A cross-piece is wanted for the idler fork of a tracked vehicle, 80 a year. It joins the fork's two 6 mm plates, which stand 37 mm apart, and carries a 25 mm axle with an idler wheel on each side. The wheels' ball bearings are 25 x 52 x 15 mm, with inner rings 33.6 mm across. Measured from the fork's middle, the first bearing on each side starts at 43 mm, so that the track's guide horns pass between the wheels, and the wheel's load acts at 63 mm. Nuts on the axle clamp the bearings inward. The track pulls with up to 6.6 kN in all, shared by both wheels, and a kerb may push one wheel sideways with 2.2 kN at its 140 mm radius, in wet dirt.

The clamped bearings need a stop on each side, and the plates end well short of them. I let the sleeve run right through, 86 mm long, so that its end faces are the stops and no separate spacers are needed.

Its outside is 33 mm, just under the inner ring's 33.6, so it can't rub on the seals or the turning outer ring. The bore is 25.2 mm, which lets the axle slide through after welding.

At a plate's outer face, 24.5 mm from the middle, each wheel's pull gives 3.3 kN x 38.5 mm = 127 N m. The kerb is worse: 2.2 kN x 140 mm = 308 N m. Together they give at most 435 N m. The sleeve's section has 2,330 mm³, so it would see 187 MPa even without the axle's help. S355 tube is turned to size, with 0.5 mm chamfers, and welds directly to plates of the same steel.

CAD program (CadQuery, mm):

```python
"""Fork boss."""

import cadquery as cq

B6205 = (25, 52, 15, 33.6)
WHEEL_U = 43
FORK_BOSS = 33


def turned(profile):
    """A body of revolution about z, from corners (radius, z)."""
    return cq.Workplane("XZ").polyline(profile).close().revolve(360, (0, 0), (0, 1))


def ring(outside, bore, low, high, edge=0.0):
    """The profile of a ring whose edges are all chamfered."""
    r, b = outside / 2, bore / 2
    if not edge:
        return [(b, low), (r, low), (r, high), (b, high)]
    return [(b, low + edge), (b + edge, low), (r - edge, low), (r, low + edge), (r, high - edge), (r - edge, high), (b + edge, high), (b, high - edge)]


result = turned(ring(FORK_BOSS, B6205[0] + 0.2, -WHEEL_U, WHEEL_U, 0.5))
```
